- Takes up the play between a toy's wooden deck and an upright plate that slides onto it, so that the motor on the plate doesn't rattle.
- The gap between deck face and plate is 0.65 mm; the wood may vary by 0.25 in thickness.
- The upright's edge is 3 mm wide and runs from front to rear, between 19.4 and 22.4 mm from the deck's centreline.
- Free deck surface: 16.5 to 28.75 mm from the centreline, and 41 mm long from the front edge.
- A child puts it on by hand, and it has to stay while the upright is pushed over it.
- Quantity: 80,000 a year.

A gap that varies with the wood needs something soft. Self-adhesive foam, 1 mm thick, is squeezed by 0.35 in the 0.65 gap, so it still presses when the wood runs a little thin, and can give when it runs thick.

The strip is 40 long, nearly the whole free length, which spreads the grip and steadies the upright against rocking. It is 9 wide for a 3 mm edge. Centred 21.5 from the deck's centreline it leaves 2.4 on one side of the upright and 3.6 on the other, so a child can place it a couple of millimetres off and the edge still lands on foam. The width also gives the adhesive 360 mm² against the push.

A plain rectangle cuts on a steel-rule die with little waste. The corners are rounded to R0.5.

CAD program (build123d, mm):

```python
"""Grip pad."""

from build123d import *

PAD_L, PAD_W, PAD_T, PAD_R = 40, 9, 1, 0.5

with BuildPart() as pad:
    with BuildSketch():
        RectangleRounded(PAD_W, PAD_L, PAD_R)
    extrude(amount=PAD_T)

result = pad.part
```
